A 9 mm welding wire conduit loops over a robot's elbow and needs a guide that it can slide through and lean in, but never drop out of. The guide stands in a clamp with a 6.2 mm upright bore, 32 mm deep, where a set screw presses from the side 20 mm up; turning it there aims it. The conduit's line passes 80 mm above the bottom of that bore, straight over it, and wants an opening of at least 40 mm. It is threaded through end first and pulls sideways with up to 50 N. Hot spatter lands on everything here. One guide goes on each of 1,500 robots a year.

Rod bent to a ring on a stem gives the conduit a round edge wherever it touches, even at the rod's own end, with no joint to catch it. The rod is 6 mm stainless 304, tumbled and passivated, so there is no coating for spatter to burn or the conduit to rub off.

The stem is 44 mm long: 32 mm in the clamp and 12 mm above it. A neck of 10 mm radius then swings aside so that the ring comes back over the stem, within 3 mm of centre, with its middle 79.6 mm up.

The ring is bent at 27 mm radius, with a 6 mm straight at the crown, and leaves an opening 48 mm high and 54 mm wide. Its end stops 4.2 mm short of the neck, under half the conduit's width, so the ring needs no weld to keep the conduit in. A conduit that lies at the bottom of the ring sinks about 3 mm into the gap and rests on the rod's end, where a square cut would rub it. That end is therefore rounded to 1 mm radius before the rod is tumbled.

A 50 N pull at the ring's middle bends the stem with 50 × 47.6 = 2.4 N·m where it leaves the clamp, or 112 MPa, about half of the steel's yield strength.

The model, in CadQuery:

```python
"""Conduit eye."""

import math
import cadquery as cq

EYE_ROD, EYE_R, EYE_NECK_R, EYE_STEM = 6, 27, 10, 44
EYE_CROWN, EYE_ARC = 6, 180  # the ring is two bends with a short straight between them
EYE_EDGE = 1  # rounds the ring's free end, on which the conduit can rest
EYE_NECK_TURN = math.acos(EYE_NECK_R / (EYE_NECK_R + EYE_R))  # centres the ring over its stem
EYE_H = EYE_STEM + (EYE_NECK_R + EYE_R) * math.sin(EYE_NECK_TURN)
EYE_END = math.radians(90 + EYE_ARC)

path = (
    cq.Workplane("XZ")
    .lineTo(0, EYE_STEM)
    .tangentArcPoint(
        (EYE_R * math.cos(EYE_NECK_TURN), EYE_H - EYE_R * math.sin(EYE_NECK_TURN)),
        relative=False,
    )
    .tangentArcPoint((0, EYE_H + EYE_R), relative=False)
    .lineTo(-EYE_CROWN, EYE_H + EYE_R)
    .tangentArcPoint(
        (-EYE_CROWN + EYE_R * math.cos(EYE_END), EYE_H + EYE_R * math.sin(EYE_END)),
        relative=False,
    )
)

eye = cq.Workplane("XY").circle(EYE_ROD / 2).sweep(path)
eye = eye.faces("%PLANE").faces(">Z").edges().fillet(EYE_EDGE)

result = eye
```
